Each of a drone's six arms folds sideways by 100° at a joint, and this piece is the joint's fixed half. Along the arm's axis, from the joint plane: the body's wall lies 24 mm inboard, and behind it 46 mm saddles, 70 mm deep, grip the piece and carry 7 mm pegs, 18 mm behind the wall at centre arms and 42 mm at side arms, where the joint is rolled 15° either way. Outboard, the arm's sleeve widens as a 1° cone from 46 mm at the joint over 62 mm, and a threaded ring must wedge the two together. The sleeve's 26 mm wide knuckle turns on an 8 mm pin 38 mm to the side; folded, its heel arrives 30 mm from the axis, 8 to 13 mm inboard, and an M10x1 spring plunger 17 mm beyond the pin locks it. Thrust of 206 N acts upward, 686 mm out; the arm's own weight takes back 14 N·m. Plugs of 24 × 12 mm pass through; then a rubber bung, 47 mm across and 6 mm thick, is pressed in round their leads against a step 19 mm inboard. It works in spray; 1,800 a year.

Thrust less the arm's weight puts 206 × 0.686 − 14 = 127 N·m on the joint, too much to leave to an 8 mm pin. So a half-shell tongue reaches 62 mm out beside the sleeve and carries it along its cone. The tongue is 6.4 mm thick at the root. Its cheeks rise 14 mm past the arm's axis there, because an open shell would otherwise twist under thrust. The last 12 mm taper outside for the ring.

At 1,800 a year I die-cast it in A380, drawn along the arm, so the sleeve's 1° cone is also the casting's draft. The spigot is turned to 46 mm, and the lugs are faced to a gap of 26.1 mm. The hollow core narrows to 38 mm, enough for the plugs.

Peg holes at two depths and three angles let one casting fit all six places. A pad between the lugs stops the heel at 100°. I estimate up to 145 MPa at the root against a yield of 159, so this part needs a load test.

The model, in build123d:

```python
"""Fold socket."""

import functools
import math
from build123d import *

def sin(angle):
    return math.sin(math.radians(angle))


def cos(angle):
    return math.cos(math.radians(angle))


def tan(angle):
    return math.tan(math.radians(angle))


STAGGER = 15  # folded front arms rise and rear arms drop by this
SHOULDER_D = 8
CRADLE_RIBS = (18, 42, 66)
CRADLE_PEG_HOLE = 7.1
SIDE_PEG = CRADLE_RIBS[1]
CENTRE_PEG = CRADLE_RIBS[0]
BARREL_L, BARREL_R, BARREL_FOOT, CAST_DRAFT = 24, 29.5, 28.5, 1  # the barrel swells from the housing to the tongue's root
SPIGOT_L, SPIGOT_R, SPIGOT_BORE, SOCKET_STEP = 70, 23, 20.4, 19
TONGUE_L, TONGUE_IN, TONGUE_TAPER, TONGUE_TIP = 62, 23.1, 12, 27.2
TONGUE_EDGE = [(0, 14, 12), (TONGUE_L, -4)]  # its cheeks rise past the arm's axis toward the joint, so that thrust doesn't twist the open shell
TONGUE_KNEE = BARREL_R - (TONGUE_L - TONGUE_TAPER) * tan(CAST_DRAFT)
PIVOT_Y = 38
PIVOT_D = SHOULDER_D
LUG_IN, LUG_OUT, LUG_R, LUG_ROOT, SPOT_D, FACE_STOCK = 13.05, 20, 9, 12, 14, 0.5  # lugs and knuckle are faced
LUG_CUT_Y, LUG_CUT_D = 74.5, 90  # the side cutter's sweep between the lugs
LOCK_R = 17
HEEL, HEEL_HALF, PAD_Y = (8, 13), 10, 30  # folded, the sleeve's heel lies on a pad between the lugs, from and to so far behind the joint
COLLAR_X = TONGUE_L - TONGUE_TAPER
CAST_STOCK = 0.6
PLUNGER_D = 10
UP = (Align.CENTER, Align.CENTER, Align.MIN)


def outline(points, plane=Plane.XY):
    """A polygon of (x, y) or (x, y, corner radius)."""
    clockwise = sum(a[0] * b[1] - b[0] * a[1] for a, b in zip(points, [*points[1:], points[0]])) < 0
    with BuildSketch(plane) as sketch:
        Polygon(*[p[:2] for p in (points[::-1] if clockwise else points)], align=None)
        for x, y, radius in (p for p in points if len(p) > 2):
            fillet(sketch.vertices().sort_by_distance((x, y, 0))[0], radius)
    return sketch.sketch


def both_sides(half):
    return [(x, -y, *rest) for x, y, *rest in half] + half[::-1]


def hole(d, at, along, depth):
    with Locations(Plane(at, z_dir=along)):
        Cylinder(d / 2, depth, align=UP, mode=Mode.SUBTRACT)


def holes(d, places, z, depth):
    for x, y in places:
        hole(d, (x, y, z), (0, 0, 1), depth)


SPIGOT_END = -BARREL_L - SPIGOT_L
SPIGOT_SECTION = [(SPIGOT_END, SPIGOT_R - 0.6), (SPIGOT_END + 0.6, SPIGOT_R), (-BARREL_L, SPIGOT_R)]
SOCKET_PEG_HOLES = [(-BARREL_L - CENTRE_PEG, 0), *[(-BARREL_L - SIDE_PEG, roll) for roll in (-STAGGER, STAGGER)]]  # x, angle from the pivot's direction
LUG_HOLES = [(0, PIVOT_Y), (0, PIVOT_Y + LOCK_R)]  # pivot, plunger


def tongue_inside(x):
    return TONGUE_IN + x * tan(CAST_DRAFT)


@functools.cache
def socket_casting():
    """Drawn from the die along the arm, parted at the joint."""
    lean = tan(CAST_DRAFT)
    spigot, inner, outer = SPIGOT_R + CAST_STOCK, LUG_IN - FACE_STOCK, LUG_OUT + FACE_STOCK
    with BuildPart() as lugs:
        for side in (-1, 1):
            for way in (-1, 1):
                with BuildSketch(Plane((0, PIVOT_Y, side * (inner + outer) / 2), x_dir=(0, 1, 0), z_dir=(way, 0, 0))):
                    Rectangle(2 * BARREL_R, outer - inner)
                extrude(amount=LUG_ROOT + 1, taper=CAST_DRAFT)
        with BuildSketch():
            with Locations((0, PIVOT_Y + LOCK_R / 2)):
                SlotCenterToCenter(LOCK_R, 2 * LUG_R, rotation=90)
            Polygon((0, PIVOT_Y), (-LUG_R, PIVOT_Y), (-LUG_ROOT, SPIGOT_BORE - 4), (0, SPIGOT_BORE - 4), align=None)
        extrude(amount=BARREL_R, both=True, mode=Mode.INTERSECT)
        with BuildSketch(Plane((0, PAD_Y - 4, 0), x_dir=(0, 1, 0), z_dir=(-1, 0, 0))):  # the heel's pad
            Rectangle(8, 2 * HEEL_HALF)
        extrude(amount=HEEL[1], taper=CAST_DRAFT)
        hole(2 * TONGUE_IN + 2, (1, 0, 0), (-1, 0, 0), BARREL_L)
    with BuildPart() as socket:
        revolve(outline([(SPIGOT_END, SPIGOT_BORE), (SPIGOT_END, spigot), (-BARREL_L, spigot + SPIGOT_L * lean), (-BARREL_L, BARREL_FOOT), (0, BARREL_R),
                         (COLLAR_X, TONGUE_KNEE), (TONGUE_L, TONGUE_TIP), (TONGUE_L, tongue_inside(TONGUE_L)), (-SOCKET_STEP, tongue_inside(-SOCKET_STEP)),
                         (-SOCKET_STEP, SPIGOT_BORE + (SPIGOT_END + SOCKET_STEP) * lean)]), Axis.X)
        # beyond the joint only the side away from the pivot is left: the tongue, whose cheeks are flat inside to let the sleeve swing out
        extrude(outline([*TONGUE_EDGE, (TONGUE_L, PIVOT_Y), (0, PIVOT_Y)]), PIVOT_Y, both=True, mode=Mode.SUBTRACT)
        extrude(outline(both_sides([(x, tongue_inside(x)) for x in (0, TONGUE_L)]), Plane.XZ), -PIVOT_Y, mode=Mode.SUBTRACT)
        add(lugs.part)
    return socket.part


with BuildPart() as socket:
    add(socket_casting())
    revolve(outline([*SPIGOT_SECTION, (-BARREL_L, BARREL_R), (SPIGOT_END, BARREL_R)]), Axis.X, mode=Mode.SUBTRACT)
    holes(LUG_CUT_D, [(0, LUG_CUT_Y)], -LUG_IN, 2 * LUG_IN)
    for d, (x, y) in zip((PIVOT_D, PLUNGER_D), LUG_HOLES):
        holes(d, [(x, y)], -BARREL_R, 2 * BARREL_R)
        for side in (-1, 1):
            hole(SPOT_D, (x, y, side * LUG_OUT), (0, 0, side), 2)
    for x, roll in SOCKET_PEG_HOLES:
        way = Vector(0, sin(roll), cos(roll))
        hole(CRADLE_PEG_HOLE, Vector(x, 0, 0) - way * BARREL_R, way, 2 * BARREL_R)

result = socket.part
```
